- Ties the two upright side plates of a small transport robot's welded frame together.
- The plates are 10 mm steel, 149 mm high, with inner faces 332 mm apart. They stand on a 4 mm steel floor.
- Measured along the robot from the wheel axle, two ties lie on the floor, one between 158 and 194 mm ahead and one between 45 and 74 mm behind. A third lies above the rear one, flush with the plates' top edges.
- A wheel arm loads each plate with 2.6 kN, 53 mm outside it. One tie may have to take the whole 140 Nm of bending.
- Dry hall; the frame is coated after it is joined.
- 900 a year.

The 140 Nm of bending sets the section, and the 29 mm gap behind the axle limits it. Square tube of 25 × 25 × 2 mm has a section modulus of about 1.2 cm³, so the stress is about 115 MPa, and about 125 MPa beside a small vent hole, little more than half of what S235 yields at. It fits the gap with 4 mm to spare. A flat side also lies well on the floor for a fillet weld, which a round tube's doesn't.

The tube is sawn square to 332 mm, the distance between the plates, and welded at both ends. That would seal it, and hot air would blow through the last of the weld, so one wall has a 4 mm vent hole at mid-length. No other machining is needed. All three positions take the same piece.

The part in OpenSCAD (millimetres):

```openscad
// Cross tube.

$fn = 96;

SIDE_X = 166;
TUBE = 25;
TUBE_WALL = 2;
TUBE_R = 3;

length = 2 * SIDE_X;

module rounded_square(size, r) {
    offset(r = r) square(size - 2 * r, center = true);
}

// Holes along z
module bore(points, diameter, z0, z1) {
    for (p = points)
        translate([p[0], p[1], z0])
            cylinder(d = diameter, h = z1 - z0);
}

difference() {
    rotate([90, 0, 90])
        linear_extrude(height = length, center = true)
            difference() {
                rounded_square(TUBE, TUBE_R);
                rounded_square(TUBE - 2 * TUBE_WALL, TUBE_R - TUBE_WALL);
            }
    bore([[0, 0]], 4, 0, TUBE);  // vents the tube while it is welded
}
```
